Sixteen magnets, 30 × 15 × 5 mm, with poles alternating at 18 mm pitch, form one wall of a linear motor's gap. This plate carries them and closes their flux, about 0.7 T at their faces. From the middle of its closed edge, x runs into the gap and y along it. A spine 9.5 mm wide and 288 mm long supports the plate, with M3 threads at x 4.75, y ±22, ±66 and ±110 and 4 mm dowels at y ±121. Screws with 5.5 mm heads bear on the spine itself at y 0, ±44, ±88 and ±132 and must pass through. The magnets start at the spine and must stand 4.5 mm proud. They are pushed in from the open side after assembly, against a pull of about 1.4 kN between the plates. There is 5.5 mm of room for thickness. 400 a year.

The plate must conduct flux, so it is mild steel. Away from the ends, half a magnet's flux turns sideways to each neighbour: 0.7 T × 7.5 mm through the 3.9 mm left under a seat is 1.35 T, short of saturation. A 3 mm plate would be at 2.1 T. An end magnet has only one neighbour, and all its flux turns that way: 0.7 T × 15 mm through 3.9 mm would be 2.7 T, more than mild steel carries. So the plate saturates near its ends, some flux leaks out and the end poles are weaker; even at 5.5 mm thick it would be at 2.1 T there. The field over the outer magnets must be measured before the motor's force is relied on there. As a cantilever of 30.5 mm under 1.4 kN the plate bends about 0.02 mm.

Each magnet has a milled seat, 0.5 mm deep and 15.15 mm wide, open at the free edge. It keeps the pitch and guides the magnet while it is pushed in on adhesive. The seats run 2.5 mm under the spine, so the cutter's corner radii lie there and the square magnets reach the spine.

The blank is laser-cut to 288 × 40 mm, drilled, ground on both faces to 4.4 mm, milled and nickel-plated. The plate's own screws are countersunk; 6 mm holes let the others through.

The model, in CadQuery:

```python
"""Magnet plate."""

import cadquery as cq

LEAD_IN = 0.3  # room round the dowel at the chamfered mouth of its hole
TRACK_W = 40
POLE_PITCH, POLES = 18, 16
TRACK_L = POLE_PITCH * POLES
PLATE_T = 4.4
SPINE_W = 9.5
MAGNET_W = 15
SEAT_W, SEAT_DEPTH, SEAT_R = MAGNET_W + 0.15, 0.5, 2.5  # each magnet slides along its own seat up to the spine
SEAT_X = SPINE_W - SEAT_R
TRACK_PITCH, TRACK_SCREWS = 44, 7
TRACK_DOWEL_Y = 121
BOTH = (-1, 1)
DOWEL_D = 4
DOWEL_SLIP = 4.1


def row(pitch, count):
    return [(k - (count - 1) / 2) * pitch for k in range(count)]


TRACK_Y = row(TRACK_PITCH, TRACK_SCREWS)
PLATE_Y = row(TRACK_PITCH, TRACK_SCREWS - 1)
M3_SINK = 6.72  # ISO 10642

plate = cq.Workplane("XY").box(TRACK_W, TRACK_L, PLATE_T, centered=(False, True, False))

seat = cq.Sketch().rect(TRACK_W, SEAT_W).vertices().fillet(SEAT_R)
seats = (
    cq.Workplane("XY")
    .center(SEAT_X + TRACK_W / 2, 0)
    .rarray(1, POLE_PITCH, 1, POLES)
    .placeSketch(seat)
    .extrude(SEAT_DEPTH)
)
plate = plate.cut(seats)

# plate screws
plate = (
    plate.faces(">Z").workplane(origin=(0, 0, 0))
    .pushPoints([(SPINE_W / 2, y) for y in PLATE_Y])
    .cskHole(3.4, M3_SINK, 90)
)

# track screw heads
plate = (
    plate.faces(">Z").workplane(origin=(0, 0, 0))
    .pushPoints([(SPINE_W / 2, y) for y in TRACK_Y])
    .hole(6)
)

# dowels
plate = (
    plate.faces("<Z").workplane(origin=(0, 0, 0))
    .pushPoints([(SPINE_W / 2, s * TRACK_DOWEL_Y) for s in BOTH])
    .cskHole(DOWEL_SLIP, DOWEL_D + 2 * LEAD_IN, 90)
)

result = plate
```
